- Leads wires through the middle of a robot joint, and carries the output's turn to an encoder at the far end.
- Datum: the outer face of the joint's output flange; plus is into the joint.
- Output flange: Ø17.5 H6 bore, 4 long. The tube must turn with it, without slip.
- Motor shaft: Ø19 bore round the tube from 4.5 to 95.5, at up to 3,030 rpm. They must not touch.
- Ball bearing 17 × 23 × 4, from 96.5 to 100.5.
- Encoder ring: bore 17, from 100.5 to 104, held by a set screw.
- Wires: two of 2 mm and four of 1 mm, twisting up to a turn each way. They need at least 13 mm of free bore, lined with 0.3 mm of nylon.
- 1,500 needed yearly.

The tube carries almost no load, but it must run true inside a fast shaft. Turning it from drawn 6061 tube gives a light piece with little to cut.

A Ø14 bore leaves 13.4 mm inside the liner. With a Ø17 shank the wall is 1.5 mm, and 1 mm remains to the motor shaft all round. The far bearing keeps that gap over the tube's length and holds the encoder ring on centre.

At the flange the tube steps up to Ø17.54, which is 0.02 mm oversize on the radius: a press fit that can't slip. The step also lets the long shank pass through the flange freely, so that only the last 4 mm is pressed. A Ø20 head, 1.5 mm thick, stops it at the right depth. Both ends of the bore are chamfered for the wires' sake.

CAD program (CadQuery, mm):

```python
"""Large cable tube."""

import cadquery as cq

LEAD_IN = 0.5
PRESS = 0.02  # on the radius of what is pressed in
BEARING_PRESS = 0.004
SEAM_GAP = 2.5  # the band's lip works in it
SOCKET_DEPTH = 10
SPIGOT = SEAM_GAP + SOCKET_DEPTH
SPLINE_PROUD = 3.5  # circular spline beyond the housing's face
FLANGE_RELIEF = 1
BRAKE_LENGTH = 12
ENCODER_GAP = 0.5
MOTOR_RING = 3
OUTPUT_HUB = 3.5
READER = 1.5
CARRIER_WEB = 1.5
SHIM = 0.5
TUBE_HEAD, TUBE_STEP = 1.5, 0.25
LOWER_PILLAR = 25
BOARD_ROOM = 17

# The joint's origin is where the stub's axis (+x) crosses the joint's (z); the cap is up.
nose = 49.5  # origin to the output face
top = 60  # origin to the cap's top
seal_wide = 4
tube_r = 8.5
tube_bore_r = 7

tube_seat_r = tube_r + TUBE_STEP
spline_z = -nose - SPLINE_PROUD
board_z = top - BOARD_ROOM
deck_z = board_z - LOWER_PILLAR  # back of the rear plate
carrier_z = deck_z + BRAKE_LENGTH
motor_ring_z = carrier_z + SHIM
reader_z = motor_ring_z + MOTOR_RING + ENCODER_GAP
web_z = reader_z + READER + CARRIER_WEB  # back of the encoder carrier, and the output's reader
output_ring_z = web_z + READER  # its hub stands on the inner ring of the tube's bearing
tube_end_z = output_ring_z + OUTPUT_HUB
nose_seal_z = spline_z - FLANGE_RELIEF - seal_wide
flange_z = -nose - SPIGOT

# The head's shoulder is at z = 0; the far end runs in a ball bearing and carries the output encoder's ring.
end, seat, shank = tube_end_z - flange_z, nose_seal_z - flange_z, tube_r + BEARING_PRESS
head_r = tube_r + 1.5
chamfer = 0.3

result = (
    cq.Workplane("XZ")
    .polyline([
        (tube_bore_r, -TUBE_HEAD + LEAD_IN),
        (tube_bore_r + LEAD_IN, -TUBE_HEAD),
        (head_r - chamfer, -TUBE_HEAD),
        (head_r, -TUBE_HEAD + chamfer),
        (head_r, 0),
        (tube_seat_r + PRESS, 0),
        (tube_seat_r + PRESS, seat),
        (shank, seat + 0.5),
        (shank, end - chamfer),
        (shank - chamfer, end),
        (tube_bore_r + chamfer, end),
        (tube_bore_r, end - chamfer),
    ])
    .close()
    .revolve(360, (0, 0, 0), (0, 1, 0))
)
```
